- A pair of these, at the end of a bar behind a tiller, forms the hinge of a floating levelling frame and limits its swing.
- Datum: hinge axis; x to the rear, z up.
- Bar: round, 40 mm, level; its centre lies 17.7 mm below the datum and its end at x −17. The pair stands against its two sides.
- Hinge sleeve: 22 mm outside, 65 mm long; it turns in both heads.
- The frame's top tube, 32 mm thick, swings on a radius of 65 mm, from 86° to 36° below the horizontal rearward. It must stop at both ends.
- Frame: 20 kg, centre 0.3 m from the hinge; allow 4 g on rough ground.
- Mud. 400 a year.

Hinge and both stops lie in one plane, so one plate can hold them all. 20 kg at 0.3 m and 4 g make 235 N m. At the 65 mm radius that is 3.6 kN on the stops, shared by two heads.

I cut the head from 12 mm S355. A tongue as high as the bar laps its side by 60 mm for the weld. The hinge hole is 22.5 mm. Two plates of 12 mm beside a 40 mm bar make the hinge 64 mm wide, which steadies a wide frame and leaves the sleeve 0.5 mm free at either end.

Below the hinge the plate opens into a jaw. Its two flanks lie along the tube's side at either end of the 50° swing, so the tube meets each one squarely. The horns reach 14 mm past the tube's centre.

The part in build123d (millimetres):

```python
"""Leveller head. Origin: the leveller's hinge. The jaw's two horns stop the top tube."""

import math
from build123d import *

RIGHT = (0, 1, 0)
REAR = (1, 0, 0)
CUT = Mode.SUBTRACT
PLATE = 12  # the head's thickness
ROTOR_AT = (545, 195)
REAR_BEAM = (50, 50, 4)
REAR_BEAM_AT = (160, 225)
LEVELLER_AT, LEVELLER_SLOPE, LEVELLER_PIVOT, LEVELLER_RANGE = (870, 490), 52, (-54, 36), 50  # the top tube's centre, the frame's slope, the hinge from the tube (along the slope, off it), and the swing
BOW_D = 32
LEVELLER_SLEEVE = (22, 2.5)
BAR_D = 40
BAR_Z = 342
BAR_L = 118
HEAD_LAP = 60


def polar(r, angle):
    return r * math.cos(math.radians(angle)), r * math.sin(math.radians(angle))


def toward(point, way, x=None):
    """A place whose z points that way."""
    return Location(Plane(point, x_dir=x or (RIGHT if abs(way[0]) == 1 else REAR), z_dir=way))


def outline(corners, plane=Plane.XY):
    """A face through corners (u, v), or (u, v, radius) where they are rounded."""
    if sum(a[0] * b[1] - a[1] * b[0] for a, b in zip(corners, [*corners[1:], corners[0]])) < 0:
        corners = corners[::-1]
    points, arcs = [Vector(*c[:2]) for c in corners], []
    for k, corner in enumerate(corners):
        here, radius = points[k], corner[2] if len(corner) > 2 else 0
        back, on = (points[k - 1] - here).normalized(), (points[(k + 1) % len(points)] - here).normalized()
        half = math.radians(back.get_angle(on)) / 2
        reach = radius / math.tan(half)
        arcs.append((here + back * reach, here + (back + on).normalized() * (radius / math.sin(half) - radius), here + on * reach) if radius else (here,))
    edges = []
    for arc, following in zip(arcs, [*arcs[1:], arcs[0]]):
        if len(arc) > 1:
            edges.append(Edge.make_three_point_arc(*arc))
        if (following[0] - arc[-1]).length > 1e-6:
            edges.append(Edge.make_line(arc[-1], following[0]))
    return plane.location * Face(Wire(edges))


def holes(points, way, d, depth):
    add([Solid.make_cylinder(d / 2, depth, Plane(p, z_dir=way)) for p in points], mode=CUT)


def cross_holes(points, d):
    """Holes (x, z) right through along y."""
    holes([(x, -1000, z) for x, z in points], RIGHT, d, 2000)


def flat(corners, t):
    """Adds a plate in the x-z plane, centred on y = 0."""
    extrude(outline(corners, Plane.XZ), t / 2, both=True)


TILLER = Pos(ROTOR_AT[0], 0, ROTOR_AT[1])
REAR_BEAM_BACK = REAR_BEAM_AT[0] + REAR_BEAM[0] / 2
LEVELLER = Pos(LEVELLER_AT[0], 0, LEVELLER_AT[1]) * Rot(0, LEVELLER_SLOPE, 0)
LEVELLER_HINGE = (LEVELLER * Pos(LEVELLER_PIVOT[0], 0, LEVELLER_PIVOT[1])).position
BAR_START = TILLER * toward((REAR_BEAM_BACK, 0, BAR_Z), REAR)

x, z = (BAR_START * Pos(0, 0, BAR_L - HEAD_LAP)).position.X - LEVELLER_HINGE.X, BAR_START.position.Z - LEVELLER_HINGE.Z
down = math.degrees(math.atan2(LEVELLER_AT[1] - LEVELLER_HINGE.Z, LEVELLER_AT[0] - LEVELLER_HINGE.X))
reach, up = math.hypot(*LEVELLER_PIVOT), down + LEVELLER_RANGE
horn = lambda angle, r, aside: tuple(Vector(*polar(r, angle)) + Vector(*polar(aside, angle + 90)))[:2]
jaw = [(*horn(down, reach + 14, -BOW_D / 2), 2), (*horn(down, reach - 22, -BOW_D / 2), 4), (*horn(up, reach - 22, BOW_D / 2), 4), (*horn(up, reach + 14, BOW_D / 2), 2), (*horn(up, reach + 14, BOW_D / 2 + 18), 6)]
with BuildPart() as head:
    flat([(x, z + BAR_D / 2, 6), (x, z - BAR_D / 2, 6), (-42, z - BAR_D / 2, 10), (-32, -80, 8), *jaw, (20, 28, 22), (-24, 28, 22), (-40, z + BAR_D / 2, 10)], PLATE)
    cross_holes([(0, 0)], LEVELLER_SLEEVE[0] + 0.5)

result = head.part
```
